Half of an underwater vehicle's six thrusters need a left-handed propeller, to balance the torque of the others. It turns both ways at 3,000 rpm in sea water, gives about 60 N and takes up to 0.75 N m, or 3 N m when a rope jams it. It fits over a hub 44 mm in diameter and 44.5 mm long, whose front face has three M3 threads on a 33 mm circle. Two 22 mm bearings end flush with that face and must not creep out. A 12 mm washer and screw head stand 3.8 mm proud at its centre. The surrounding nozzle is 103 mm wide at the blades, and a fixed collar lies 45.5 mm behind the hub's face. The yearly need is 180.

At 180 a year a two-part mould pays, and glass-filled nylon is stiff and safe from corrosion. Everything must therefore leave the mould along the axis.

Three blades of 85 mm pitch do not overlap when seen from the front. The 50 mm spinner tapers by 0.75° both ways from the blades. The tips run on 100 mm, 1.5 mm clear of the nozzle.

At the spinner a blade is about 28 mm long and 3.8 mm thick. With 20 N acting 15 mm further out, it sees about 5 MPa. Each root is blended with 1.5 mm, where the bending is greatest.

The hollow spinner slips over the hub and ends 1 mm short of the collar. Inside, three bosses rest on the hub's face and overlap the bearing's rim by 1 mm, which holds it in. The M3 heads sit in open recesses on 4 mm of plastic. A jam puts 3 / 0.0165 / 3 = 61 N on each screw.

The model, in CadQuery:

```python
"""Left propeller. Its axis is z, which points forward; the hub's front face lies at z = 32.5."""

import math
import cadquery as cq

CLEAR = {2: 2.4, 2.5: 2.7, 3: 3.4, 4: 4.5, 5: 5.5, 6: 6.6, 8: 9, 10: 10.5}
PROP_D = 100
PROP_PITCH = 85
BLADES = 3
BLADE_Z = 2
BLADE_ROWS = [(18, 24, 4.2), (29, 30, 3.6), (40, 37, 2.8), (51, 42, 2)]  # radius, chord, thickness
ROOT_R = 1.5  # each blade is blended into the spinner
DRAFT = 0.75
SLOPE = math.tan(math.radians(DRAFT))
HUB_BEARING = (8, 22, 7, 12.5)
HUB_Z = -12
HUB_SEAT_Z = 18.5
HUB_BOLTS = 33
HUB_HOLES = 3
HUB_END = HUB_SEAT_Z + 2 * HUB_BEARING[2]
SPINNER_D, SPINNER_END, SPINNER_SEAT, SPINNER_WALL, SCALLOP, BOSS = 50, 56, HUB_END + 4, 2.6, 6.4, 13


def rounded(corners):
    """A sketch through corners (u, v, radius)."""
    points = [corner[:2] for corner in corners]
    outline = cq.Sketch().polygon([*points, points[0]])
    for u, v, radius in corners:
        if radius:
            corner = cq.selectors.NearestToPointSelector((u, v, 0))
            outline = outline.reset().vertices(corner).fillet(radius)
    return outline.reset()


def blade_angle(radius):
    return math.degrees(math.atan(PROP_PITCH / (2 * math.pi * radius)))


def spinner_section(inset, bottom):
    """The spinner's half section down to that z, drafted both ways from the blades; with an inset, that far inside its skin."""
    radius = SPINNER_D / 2 - inset
    if inset:
        skirt = [(radius + SLOPE * (BLADE_Z - bottom), bottom, 0)]
    else:
        skirt = [(radius - SLOPE * (BLADE_Z - bottom), bottom, 0), (radius, BLADE_Z, 0)]
    section = rounded([
        (0, bottom, 0),
        *skirt,
        (radius - SLOPE * (42 - inset / 3 - BLADE_Z), 42 - inset / 3, 20 - inset),
        (12 - inset / 2, SPINNER_END - inset, 14 - inset),
        (0, SPINNER_END - inset, 0),
    ])
    return cq.Workplane("XZ").transformed(rotate=(0, 60, 0)).placeSketch(section)


def screw_recesses(width, z):
    """Three slots from the screws outward, widening upward from z."""
    return (
        cq.Workplane("XY", origin=(0, 0, z))
        .polarArray(HUB_BOLTS / 2 + 5, 0, 360, HUB_HOLES)
        .slot2D(10 + width, width)
        .extrude(SPINNER_END - z, taper=-DRAFT)
    )


def is_root(edge):
    """Whether an edge is part of the seam between a blade and the spinner."""
    ends = (edge.startPoint(), edge.endPoint())
    return edge.geomType() not in ("LINE", "CIRCLE") and all(
        math.hypot(end.x, end.y) < SPINNER_D / 2 + 0.1 for end in ends
    )


def make_right_propeller():
    sections = [
        cq.Workplane("YZ", origin=(radius, 0, BLADE_Z)).slot2D(chord, thickness, blade_angle(radius)).val()
        for radius, chord, thickness in BLADE_ROWS
    ]
    disc = cq.Workplane("XY").cylinder(PROP_D, PROP_D / 2).rotate((0, 0, 0), (0, 0, 1), 180)
    blade = cq.Workplane(obj=cq.Solid.makeLoft(sections)).intersect(disc)

    # slips over the hub; the screws' bosses hold the bearings in it
    hollow = (
        spinner_section(SPINNER_WALL - 0.2, HUB_Z - 1)
        .revolve(360, (0, 0, 0), (0, 1, 0))
        .cut(screw_recesses(BOSS, HUB_END))
    )

    propeller = spinner_section(0, HUB_Z).revolve(360, (0, 0, 0), (0, 1, 0))
    for k in range(BLADES):
        propeller = propeller.union(blade.rotate((0, 0, 0), (0, 0, 1), 360 * k / BLADES))
    propeller = propeller.edges().filter(is_root).fillet(ROOT_R)
    propeller = propeller.cut(hollow).cut(screw_recesses(SCALLOP, SPINNER_SEAT))
    return (
        propeller.copyWorkplane(cq.Workplane("XY", origin=(0, 0, SPINNER_SEAT)))
        .polarArray(HUB_BOLTS / 2, 0, 360, HUB_HOLES)
        .hole(CLEAR[3], SPINNER_SEAT - HUB_END)
    )


result = make_right_propeller().mirror("XZ")
```
